- Guards a cable bundle where it passes through the fast-spinning hollow shaft of a robot's base joint.
- Datum: top face of the turntable that carries it. The turntable has a 27 mm hole and two M3 threads on a 36 mm circle.
- Screw washers round the hole leave a free circle of 48 mm on that face.
- Below, the spinning bore is 29 mm at its narrowest and ends 75 mm under the datum. Six screw heads round its end spin with it, and reach 78 mm under the datum. It runs at up to 4,500 rpm.
- Bundle: fourteen leads and tubes, 20 mm across, in a 1.5 mm rubber liner at the top. Plugs of 9 × 13 mm section are drawn through one by one.
- A cable tie 3.6 mm wide must grip the bundle above the datum. The bundle twists 160° each way below.
- Yearly need: 100.

The leads must never touch the spinning shaft, and they rub on the sleeve as they twist. Acetal is smooth and turns well, so the sleeve comes from bar.

The outside is 26.9 mm, which fits the turntable's hole and stays 1 mm clear of the 29 mm bore all round. The inside is 23 mm: the bundle plus its liner. That leaves a wall just under 2 mm. The tube hangs 80 mm down, so it ends 5 mm past the spinning bore and 2 mm past the screw heads round it. Both mouths are flared, because the leads bend there.

A collar 47 mm across and 2 mm thick takes the two screws and stays inside the washers' free circle.

Above it stands a neck that ends 12 mm over the datum. Two crossed slits, 2 mm wide, divide it into four fingers. The tie bends these inward on the liner, which a closed tube would not allow.

CAD program (CadQuery, mm):

```python
"""J1 sleeve."""

import cadquery as cq

CLEAR = {3: 3.4, 4: 4.5, 5: 5.5, 6: 6.6, 10: 11}

J1_SLEEVE, SLEEVE_NECK = (27, 23, 80, 20, 47, 36), 12  # outside, bore, length, the bundle in its liner, collar, bolt circle


def make_turned(outside, inside):
    """Both outlines are listed from the lower end to the upper."""
    return cq.Workplane("XZ").polyline([*outside, *inside[::-1]]).close().revolve(360, (0, 0, 0), (0, 1, 0))


SLEEVE_COLLAR, SLEEVE_WALL, SLIT = 2, 1.5, 2


def sleeve_outline(size):
    """An acetal cable sleeve hangs from its collar at z = 0, and is flared at both ends. Its bore runs right through, so that each plug passes beside the other leads."""
    d, bore, length, _, collar, _ = size
    r, neck = (d - 0.1) / 2, bore / 2 + SLEEVE_WALL
    outside = [(r, -length), (r, 0), (collar / 2, 0), (collar / 2, SLEEVE_COLLAR), (neck, SLEEVE_COLLAR), (neck, SLEEVE_NECK)]
    inside = [(r - 0.4, -length), (bore / 2 + 0.3, 1 - length), (bore / 2, 3 - length), (bore / 2, SLEEVE_NECK - 1), (bore / 2 + 0.8, SLEEVE_NECK)]
    return outside, inside


def sleeve_holes(size):
    return cq.Workplane("XY").polarArray(size[5] / 2, 0, 360, 2).circle(CLEAR[3] / 2).extrude(SLEEVE_COLLAR)


size = J1_SLEEVE

slit = cq.Workplane("XY", origin=(0, 0, SLEEVE_COLLAR)).box(size[4], SLIT, SLEEVE_NECK, centered=(True, True, False))

result = (
    make_turned(*sleeve_outline(size))
    .cut(sleeve_holes(size))
    .cut(slit)
    .cut(slit.rotate((0, 0, 0), (0, 0, 1), 90))
)
```
